- A clear window in the nose of a miniature circuit breaker pole. Through it the user sees a red flag, which stands there only when the contacts are closed.
- Datum: the nose's front face, at the middle of the opening. The window must not stand proud of it.
- The nose wall has an opening 3.4 mm wide. From 0.8 to 2.0 mm behind the datum it widens to a groove of 5.4 mm, and behind that is a sight hole 3.2 mm wide.
- Opening and groove are 10 mm long. They are entered from one end, which the pole's cover then closes, and narrow by 0.6 degrees a side toward the other.
- The flag passes 3.1 mm behind the datum.
- A finger may press on it. It must neither fall out nor be pushed in.
- Indoors, in a housing where an arc may burn, so it must not feed a flame.
- 1,500,000 a year.

The flag has to be seen and the window has to stay put without a fastener, so I mould a small T-section in clear, flame-retardant polycarbonate.

- The front pane is 3.2 mm wide and lies 0.2 mm behind the nose's face at the middle of the opening. Behind it, wings 1 mm thick widen the piece to 5.2 mm. The groove holds them from the front and from behind, so the window can go neither way.
- It is 1.7 mm thick in all and ends 1.9 mm behind the datum, which leaves 1.2 mm to the passing flag.
- It is 9.8 mm long, 0.1 mm short of the groove at each end, so the cover can close on it.
- Its sides are straight while the groove narrows by 10 x tan 0.6° = 0.1 mm a side. It therefore slides in with 0.1 mm of play and just fills the groove at the far end.
- That play also lets the pane come 0.1 mm forward at the open end, where the nose's own draft sets its face back by 5 x tan 0.6° = 0.05 mm. A pane flush with the datum could thus stand 0.15 mm proud there, which the brief forbids. That is why its front is set back by 0.2 mm: even pushed fully forward, it stays 0.05 mm below the nose's face.
- The section widens only toward the back, so the mould opens straight through the thickness, without slides.

The part in CadQuery (millimetres):

```python
"""Window."""

import cadquery as cq

NOSE_SEAM = 5
PLAY = 0.1
WINDOW_W = 3.2
WINDOW_T = 1.9  # from the datum to the back of the wings
PANE_FRONT = 0.2  # behind the datum, so that the groove's play can't bring the pane proud
WINDOW_WINGS = 5.2


def both_sides(corners):
    return corners + [(x, -y) for x, y in corners[::-1]]


pane, wing = WINDOW_W / 2, WINDOW_WINGS / 2
window_side = [(PANE_FRONT, pane), (WINDOW_T - 1, pane), (WINDOW_T - 1, wing), (WINDOW_T, wing)]

window = (
    cq.Workplane("XY")
    .polyline(both_sides(window_side))
    .close()
    .extrude(NOSE_SEAM - PLAY, both=True)
)

result = window
```
